Inside a robot's hitch, a long coil spring lifts a hollow coupling pin. It needs a foot to stand on and something to keep it from buckling.

Take the top of the hitch's floor plate, on the pin's axis, as zero. The plate is 4.8 thick and can be reached from below, where nothing may stand out. The spring is 15.5 outside and 12.3 inside, and its lower end must sit at 7.7. It pushes with 34 to 75 N. The pin's lower end is 24 across with a 17 mm bore, 125 deep. Raised, that end is at 75.7; after 68 of travel it lands on your part, at 7.7. Someone may push it down by hand with 300 N.

A bracket's foot begins 35 from the axis. The place is dusty and gets no care. Volume: 200 a year.

One turned piece does three jobs: seat, guide and stop. I choose stainless 303, which needs no coating that the spring would rub off.

The base is 28 mm across and 7.7 mm high. It supports the spring and the pin's 24 mm end, and stays well clear of the bracket.

The stem is 11 mm thick, which leaves the spring 0.65 mm all round. It is 110 mm long. With the pin raised, the open gap between base and pin is 68 mm, so the stem still reaches 42 mm into the bore and no part of the spring stands free between them. With the pin down, 15 mm remains between the stem's tip and the end of the bore. A 1 mm chamfer leads the spring and pin on.

An M5 thread, 9 mm deep from the base's underside, takes one countersunk screw from below, flush with the floor plate.

The model, in CadQuery:

```python
"""Spring stem."""

import cadquery as cq

PLATE_5 = 4.76
PLATE_10 = 9.53
PITCH = {3: 0.5, 4: 0.7, 5: 0.8, 6: 1, 8: 1.25, 10: 1.5, 12: 1.75}
CORE = {3: 2.5, 4: 3.3, 5: 4.2, 6: 5, 8: 6.8, 10: 8.5, 12: 10.2}
HITCH_TOP = 215
HITCH_FLOOR = 45
HITCH_UNDER = HITCH_TOP - PLATE_10
HITCH_FLOOR_TOP = HITCH_FLOOR + PLATE_5
PIN_STROKE = 66
PIN_BUSH = (30, 34, 26, 42, 2)
GUIDE_L = 58
FOOT_TOP = HITCH_UNDER - GUIDE_L - PIN_BUSH[4]
PIN_NECK = 20
PIN_TRAVEL = PIN_STROKE + 2  # a motor's crank draws the pin down by PIN_STROKE, which leaves it 2 above the stem's base
STEM_BASE, STEM_BASE_D, STEM_D, STEM_L, STEM_TAP = FOOT_TOP - PIN_NECK - PIN_TRAVEL - HITCH_FLOOR_TOP, 28, 11, 110, 9


def tapped(body, size, depth):
    """Blind threads, drilled three pitches deeper."""
    return body.cboreHole(CORE[size], size, depth, depth + 3 * PITCH[size])


stem = (
    cq.Workplane("XY")
    .circle(STEM_BASE_D / 2)
    .extrude(STEM_BASE)
    .faces(">Z")
    .workplane()
    .circle(STEM_D / 2)
    .extrude(STEM_L)
    .faces(">Z")
    .edges()
    .chamfer(1)
)
stem = tapped(stem.faces("<Z").workplane(origin=(0, 0, 0)), 5, STEM_TAP)

result = stem
```
